This part stands on a table and holds the upright steel pin on which a hand-spun bead bowl turns. Heights are from the table: the pin is 4 mm in diameter and 82 mm long, and its top must stand at 87 mm, square to the table. The bowl's underside, 74.5 mm across, turns at 23.5 mm, and a steel tube end 8 mm across hangs down around the pin to 22.9 mm; neither may touch this part while turning. The pin may be pressed down with 100 N, or pushed sideways with 50 N at 89.5 mm while this part is held. It lives in heated rooms at 30 to 70% humidity, 20,000 are needed a year, and there is no money for moulds.

With no mould to pay for, a plain block of beech cut on a router is the cheap answer. The grain lies flat.

The pin's length puts the floor of its hole 5 mm above the table. I make the block 21.5 mm high, so the hole is 16.5 mm deep. At its mouth the side load presses the wood at about 6 × 50 × 76 / (4 × 16.5²) + 0.8 = 22 MPa, against some 50 MPa that beech bears around a dowel.

The height leaves 2 mm under the bowl and about 1.4 mm under the tube. Seasonal movement of 1.7% over the hole's depth takes only 0.3 mm.

The hole is 4.1 mm across, for glue that takes the 100 N at 100 / (π × 4 × 16.5) = 0.5 MPa, and flat-bottomed, so the pin's height needs no jig. The block is 74.5 mm across, flush with the bowl's underside.

CAD program (CadQuery, mm):

```python
"""Base."""

import cadquery as cq

EDGE = 0.3  # eased edges of the wood
BASE_D, BASE_H = 74.5, 21.5
PIN_SEAT_D, PIN_SEAT_DEPTH = 4.1, 16.5  # glued, flat-bottomed

result = (
    cq.Workplane("XY")
    .circle(BASE_D / 2)
    .extrude(BASE_H)
    .edges("%CIRCLE")
    .chamfer(EDGE)
    .faces(">Z")
    .workplane()
    .hole(PIN_SEAT_D, PIN_SEAT_DEPTH)
)
```
